Inner half of a toy puppy's right front leg, including the joint on which the leg swings freely.

Datum, mm: x rearward, y right from the body's middle, z up.
- Body: a 9.45 bore about x/z 7.5/33.5, from y 19 in to a floor at y 9. On the floor stand a 4.4 post up to y 13.85 and two 30° stop ribs, 2.3 high, ahead and behind.
- Retention: a screw in the post with a 6 mm washer head, driven from outside. A 7.5 barbed plug, 3 long, then hides it.
- Swing: −7 to 23° from the pose drawn; plus takes the paw forward.
- Outer half: meets on a plane through the ankle at −6/28.3/10.5. The leg rises 19° rearward and 12° inward. Screw at x/z −3/18, 2.1 dowel hole at 1/25.5.
- Paw: a 2.4 thick tongue from y 26, held by that screw. The leg stands on the paw's flat top, which passes through the ankle, square to the 19° lean.
- Body's shell: cut back to y 18.3 beside the leg, from z 14 to 39.8 and as far back as x 14.2. The leg must clear it all through the swing.
- Loads: 0.34 N m twist about the joint; 70 N at the paw, any way.
- 100,000 a year.

Half a hollow leg and its pivot are one ABS moulding, so no joint lies between the leg's shell and its pivot.

The pivot is a hollow trunnion, 9.2 mm across and 10 mm long, which fills the body's bore. A 70 N sideways pull at the paw, 25 mm below and 18 mm ahead of it, has an arm of about 31 mm and makes 2.2 N m, so I use all the length there is. This pull is the hard case for bending and must be tested.

Inside the trunnion a 2 mm web slips over the post. The washer head clamps on the post and stands 0.25 mm off the web, so the leg is kept in but turns freely. Pockets in the trunnion's end meet the two stop ribs. At 0.34 N m each rib takes about 49 N, or 11 MPa. But a 70 N pull at the paw along its swing puts 2.2 N m on the stops, so each rib takes about 310 N, or 70 MPa. ABS yields near 45 MPa, so the stops are crushed: the leg and body miss this load.

I find no cure within the brief. The trunnion already bears on the ribs over their whole width and all but 0.25 mm of their height, and even the full height would leave about 60 MPa. Nor can the leg stop against the body's shell, which it must clear.

The lead engineer must decide, before either piece is tooled, whether body and leg may change together. The trunnion would grow to 11 mm and the body's bore to 11.25, with the wall round it and the shell's edge beside it moved out to suit. The ribs would be 3.3 mm high, the pockets 1 mm deeper, and the web and the post's top 1 mm further out. Each rib would then take about 280 N, or 30 MPa. Until that is settled, the leg keeps the trunnion that fits the body as given.

The lug is 4.5 mm thick and runs on inside the 1.6 mm shell as a plate and two 2 mm ribs, which lead the load down the leg. A dowel peg lines up the outer half, and a well sinks the screw's head.

The model, in FreeCAD:

```python
"""Right inner shank."""

import math
import FreeCAD as App
import Part
from FreeCAD import Vector

DRAFT = 1.0
RIB_DRAFT = 0.6
THIN = 1.6
PLAY = 0.1
CLEAR_D = 2.5
WELL_D = 5.0
SEAT = 1.0
SMALL_PEG_D = 2.0
CASE_HALF = 19
RUN = 0.25
SHOULDER, SHOULDER_RANGE, LUG_R, LUG_ROOT = (7.5, 33.5), (-7, 23), 5.8, (-3.5, 9)   # the root's ends, rearward
LUG_FROM, LUG_THICK, LUG_EYE = CASE_HALF + RUN, 4.5, 25.5   # the eye stands out beyond the lug
LUG_FOOT, SHANK_RIBS, SHANK_RIB = 15, (-3.3, 6.7), 2   # inside the shank the lug runs on as two ribs
TRUNNION_D, TRUNNION_FLOOR, TRUNNION_WEB, TRUNNION_BORE = 9.2, 9, (11.6, 13.6), 6.3   # a hollow pivot, 10 deep in the gear case
SHOULDER_POST = 4.4
SHOULDER_CAP = (7.5, 3)
STOP_ARC = 30
ANKLE, SHANK_LEAN, SHANK_SPLAY = (-6, -28.3, 10.5), 19, 12
SHANK = ((0, 0, 13.5, 12), (14, 1, 11.3, 9.8), (21, 1.5, 9.5, 7.5))   # (height, rearward, half length, half width)
CUFF, CUFF_TILT = ((11.8, 1.3, 13.1, 11.5), (14.8, 1.6, 12.7, 11.1)), 7
SHANK_PANEL, PANEL_DEEP = ((-17, 2.4), (4.8, 3.4), (4.6, 9.8), (-17, 11.8)), 0.45   # (rearward, height): it runs round the front
SHANK_BEVEL = ((9, 14.5), (16.3, LUG_FROM))    # (height, left): the inner half clears the chest
SHANK_SCREW = (-3, 18)
SHANK_DOWEL = (1, 25.5)
SHANK_TAB = 26


def tan(degrees):
    return math.tan(math.radians(degrees))


def polar(centre, radius, degrees):
    return centre[0] + radius * math.cos(math.radians(degrees)), centre[1] + radius * math.sin(math.radians(degrees))


def point(centre, left=0.0):
    return Vector(centre[0], -left, centre[1])


def polygon(points, radius=0.0, out=0.0):
    """A wire with these corners, given anticlockwise, rounded, and grown by out."""
    corners = [Vector(x, y, 0) for x, y in points]
    up = Vector(0, 0, 1)
    sharp, rounds = [], []
    for before, corner, after in zip(corners[-1:] + corners[:-1], corners, corners[1:] + corners[:1]):
        a = (corner - before).cross(up).normalize()
        b = (after - corner).cross(up).normalize()
        miter = (a + b) * (1 / (1 + a.dot(b)))
        sharp.append(corner + miter * out)
        if radius:
            centre, r = corner - miter * radius, radius + out
            rounds.append((centre + a * r, centre + (a + b).normalize() * r, centre + b * r))
    if not radius:
        return Part.makePolygon(sharp + sharp[:1])
    edges = []
    for arc, following in zip(rounds, rounds[1:] + rounds[:1]):
        edges.append(Part.Arc(*arc).toShape())
        edges.append(Part.LineSegment(arc[2], following[0]).toShape())
    return Part.Wire(edges)


def tapered(points, start, end, angle=DRAFT, radius=0.0):
    """A polygon on the shank's side, drawn from height start, where it has its size, to end; it grows on the way by the draft angle."""
    near = polygon(points, radius).translated(Vector(0, 0, start))
    far = polygon(points, radius, abs(end - start) * tan(angle)).translated(Vector(0, 0, end))
    return Part.makeLoft([near, far], True, True).transformed(SHANK_SIDE.toMatrix())


def pin(centre, d, start, end, angle=0.0):
    """A round pin, boss or hole of diameter d at height start; it grows toward end by the draft angle."""
    foot, way, long = point(centre, start), Vector(0, start - end, 0), abs(end - start)
    if angle:
        return Part.makeCone(d / 2, d / 2 + long * tan(angle), long, foot, way)
    return Part.makeCylinder(d / 2, long, foot, way)


def peg(centre, d, tip, root, angle=0.0):
    """A peg with a lead-in at its tip; it grows toward its root by the draft angle."""
    lead = math.copysign(0.4, root - tip)
    way, long = Vector(0, tip - root, 0), abs(root - tip)
    nose = Part.makeCone(d / 2 - 0.3, d / 2, abs(lead), point(centre, tip), way)
    foot = point(centre, tip + lead)
    if angle:
        stem = Part.makeCone(d / 2, d / 2 + long * tan(angle), long - abs(lead), foot, way)
    else:
        stem = Part.makeCylinder(d / 2, long - abs(lead), foot, way)
    return nose.fuse(stem)


def sector(centre, radius, start, end):
    """The corners of a wedge between two ways that reaches past that radius."""
    return centre, polar(centre, radius, start), polar(centre, 1.2 * radius, (start + end) / 2), polar(centre, radius, end)


def rectangle(xs, ys):
    return (xs[0], ys[0]), (xs[1], ys[0]), (xs[1], ys[1]), (xs[0], ys[1])


def stop_sectors(start, end, lefts):
    """Two wedges about the shoulder, ahead and behind, widened by these angles."""
    wedges = []
    for way in (0, 180):
        corners = [point(p, lefts[0]) for p in sector(SHOULDER, TRUNNION_D, way - STOP_ARC / 2 + start, way + STOP_ARC / 2 + end)]
        wedge = Part.Face(Part.makePolygon(corners + corners[:1])).extrude(Vector(0, lefts[0] - lefts[1], 0))
        wedges.append(wedge.cut(pin(SHOULDER, 2, *lefts)))
    return wedges


LAND = App.Placement(Vector(*ANKLE), App.Rotation(Vector(0, 1, 0), SHANK_LEAN))
SHANK_SEAM = LAND * App.Placement(Vector(), App.Rotation(Vector(1, 0, 0), 90 - SHANK_SPLAY))   # its normal points outward
SHANK_SIDE = App.Placement(Vector(ANKLE[0], 0, ANKLE[2]), LAND.Rotation * App.Rotation(Vector(1, 0, 0), 90))   # sketches in (rearward, height)


def shank_loft(rows, out=0.0, tilt=0.0, ends=(0, 0)):
    """Ellipses stacked up the leaning shank, with their end faces drafted for the inner half; ends moves these along it."""
    middle = [0] * (len(rows) - 2)
    rings = []
    for (h, x, a, b), s, draft in zip(rows, (ends[0], *middle, ends[1]), (1, *middle, -1)):
        turn = App.Rotation(Vector(0, 1, 0), tilt) * App.Rotation(Vector(1, 0, 0), draft * DRAFT)
        place = LAND * App.Placement(Vector(x, (h + s) * tan(SHANK_SPLAY), h + s), turn)
        ring = Part.Wire([Part.Ellipse(Vector(0, 0, 0), a + out, b + out).toShape()])
        rings.append(ring.transformed(place.toMatrix()))
    return Part.makeLoft(rings, True, True)


def shank_bevel(out=0.0):
    (low, near), (high, far) = SHANK_BEVEL
    edge = [(-ANKLE[1] - left - out, h) for h, left in ((low, near), (high, far), (40, far))]
    corners = [Vector(-30, y, h) for y, h in (*edge, (40, 40), (40, low))]
    bevel = Part.Face(Part.makePolygon(corners + corners[:1])).extrude(Vector(60, 0, 0))
    return bevel.transformed(LAND.toMatrix())


def shank_half():
    """The inner half of the left front shank, hollow."""
    leg = shank_loft(SHANK)
    panel = tapered(SHANK_PANEL, SHANK_TAB + 3, SHANK_TAB - 18, 2 * DRAFT, 0.8)
    leg = leg.cut(panel.cut(shank_loft(SHANK, -PANEL_DEEP)))
    leg = leg.fuse(shank_loft(CUFF, 0, CUFF_TILT))
    leg = leg.cut(shank_bevel())
    leg = leg.cut(shank_loft(SHANK, -THIN, 0, (-0.5, -THIN)).cut(shank_bevel(THIN)))   # the room inside
    inner = Part.makeBox(100, 100, 50, Vector(-50, -50, -50)).transformed(SHANK_SEAM.toMatrix())
    return leg.common(inner)


def dowel_seam():
    """How far to the left the shank's dowel crosses the seam."""
    height = SHANK_SIDE.inverse().multVec(point(SHANK_DOWEL)).y
    return -ANKLE[1] - height * tan(SHANK_SPLAY)


def shoulder_lug():
    """The lug with its wide eye, and the plate and ribs by which it goes on inside the shank."""
    pivot, top, face = SHANK_SIDE.inverse().multVec(point(SHOULDER)), SHANK[-1][0], LUG_FROM + LUG_THICK
    inside = shank_loft(SHANK, -THIN / 2, 0, (0, -THIN / 2)).cut(shank_bevel(THIN / 2))
    web = ((LUG_ROOT[0], top - THIN / 2), (LUG_ROOT[1], top - THIN / 2), *(polar((pivot.x, pivot.y), LUG_R - 0.3, way) for way in (-20, 150)))
    lug = pin(SHOULDER, 2 * LUG_R, face, LUG_FROM, -RIB_DRAFT)
    lug = lug.fuse(tapered(web, face, LUG_FROM, -RIB_DRAFT))
    below = Part.makeBox(60, 60, top + 2 * PLAY, Vector(-30, -30, 0)).transformed(LAND.toMatrix())
    lug = lug.fuse(pin(SHOULDER, 2 * LUG_R, face, LUG_EYE, -4 * DRAFT).cut(below))
    lug = lug.fuse(tapered(rectangle(SHANK_RIBS, (LUG_FOOT, top)), face, 10, RIB_DRAFT).common(inside))
    for u in SHANK_RIBS:
        rib = rectangle((u - SHANK_RIB / 2, u + SHANK_RIB / 2), (1, top - THIN - 3 * PLAY))
        lug = lug.fuse(tapered(rib, SHANK_TAB - 3 * PLAY, 10, RIB_DRAFT).common(inside))
    return lug.removeSplitter()


def make_left_inner_shank():
    seat = SHANK_TAB - PLAY
    half = shank_half().fuse(shoulder_lug())
    for at, d, start in ((SHANK_SCREW, WELL_D + 2.4, seat), (SHANK_DOWEL, 4.2, dowel_seam())):
        boss = pin(at, d, start, 10, RIB_DRAFT).common(shank_loft(SHANK, -THIN / 2))
        half = half.fuse(boss.cut(shank_bevel(THIN / 2)))
    half = half.fuse(peg(SHANK_DOWEL, SMALL_PEG_D, dowel_seam() + 3, dowel_seam()))
    half = half.cut(pin(SHANK_SCREW, WELL_D, seat - SEAT, 10, RIB_DRAFT))
    half = half.cut(pin(SHANK_SCREW, CLEAR_D, 10, 30))
    half = half.fuse(peg(SHOULDER, TRUNNION_D, TRUNNION_FLOOR + RUN, LUG_FROM, RIB_DRAFT)).removeSplitter()
    for wedge in stop_sectors(*SHOULDER_RANGE, (TRUNNION_FLOOR, TRUNNION_WEB[0])):
        half = half.cut(wedge)
    half = half.cut(pin(SHOULDER, SHOULDER_POST + RUN + PLAY, TRUNNION_WEB[1], TRUNNION_FLOOR, DRAFT))
    half = half.cut(pin(SHOULDER, TRUNNION_BORE, TRUNNION_WEB[1], LUG_EYE - SHOULDER_CAP[1], RIB_DRAFT))
    half = half.cut(pin(SHOULDER, SHOULDER_CAP[0], LUG_EYE - SHOULDER_CAP[1], LUG_EYE, RIB_DRAFT))
    return half.removeSplitter()


piece = make_left_inner_shank()

result = piece.mirror(Vector(0, 0, 0), Vector(0, 1, 0))
Part.show(result)
```
